- Closes the left end of a grill's folded front panels and fixes that end to the wall behind.
- Datum: the finished left end, x inward; counter top z = 0; y negative to the front.
- Panel profile (y, z): (-405, 0), (-502, 0), (-502, -25), (-437, -65), (-517, -145), (-517, -176). It is 1 mm stainless 430 with 2 mm outside bend radii, and begins at x = 1.
- The panel's own rear lip hangs at y = -405 down to z = -12. Its lower lip is folded back at z = -176, from y = -517 to -490.
- The wall's front face is at y = -405, with 4.8 mm holes at x = 38, z = -66 and -136, reached from behind.
- The heaviest panel weighs about 5 kg with its fittings, centred 70 mm ahead of the wall. Each end takes half.
- Visible, wiped often, rained on.
- Three panels on each grill: 30,000 a year.

The cap is welded along the panel's edge and the seam shows, so it uses the same 1 mm stainless 430. Its outline follows the panel's outside, with 2 mm corner radii, and leaves hardly any step to polish away.

One fold turns a flange inward against the wall. It is 47 mm wide, which leaves 9 mm beyond the screw centres at x = 38. It runs from z = -176 up to z = -15, where it stops 3 mm below the panel's own lip.

The flange has two 3.2 mm holes. Screws driven from behind cut their thread in them, so no head shows at the front. Half the panel's weight, about 25 N at 70 mm, pulls the upper screw with only 25 N over the 70 mm between the holes.

Blanking, piercing and one fold make the piece.

The model, in OpenSCAD:

```openscad
// Left end cap.

$fn = 96;

T = 1;
CAP_LIP = 47;  // width of screwed flange
PILOT = 3.2;
FRONT = -405;
DROP = -176;
NOSE = -502;
CHIN = -517;
FASCIA = [[FRONT, 0], [NOSE, 0], [NOSE, -25], [-437, -65], [CHIN, -145], [CHIN, DROP]];
CAP_SCREW = 38;
CAP_ZS = [-66, -136];

FILLET = 2;
BEND_STEP = 90 / 24;
eps = 1;

// Rounds the outer corners, then the inner ones
module rounded(r) {
    offset(r = -r) offset(delta = r)
        offset(r = r) offset(delta = -r)
            children();
}

// Closes the left end of each of the three panels.
module plate() {
    back = FRONT + 10;
    rotate([90, 0, 90])
        linear_extrude(T)
            difference() {
                rounded(FILLET)
                    polygon(concat(
                        [[back, 0]],
                        [for (i = [1 : len(FASCIA) - 1]) FASCIA[i]],
                        [[back, DROP]]
                    ));
                // The back edge keeps its sharp corners
                translate([FRONT - 2, DROP - eps])
                    square([back - FRONT + 2 + eps, -DROP + 2 * eps]);
            }
}

function bend(r, angles) =
    [for (a = angles) [2 * T + r * cos(a), FRONT - 2 * T + r * sin(a)]];

// Sheet folded into the screwed flange
module flange() {
    translate([0, 0, DROP])
        linear_extrude(-15 - DROP)
            polygon(concat(
                [[0, FRONT - 10]],
                bend(2 * T, [180 : -BEND_STEP : 90]),
                [[CAP_LIP, FRONT], [CAP_LIP, FRONT - T]],
                bend(T, [90 : BEND_STEP : 180]),
                [[T, FRONT - 10]]
            ));
}

// Pilot holes for the screws that come through the wall from behind
module holes() {
    for (z = CAP_ZS)
        translate([CAP_SCREW, FRONT + 2 * T, z])
            rotate([90, 0, 0])
                cylinder(d = PILOT, h = 6);
}

difference() {
    union() {
        plate();
        flange();
    }
    holes();
}
```
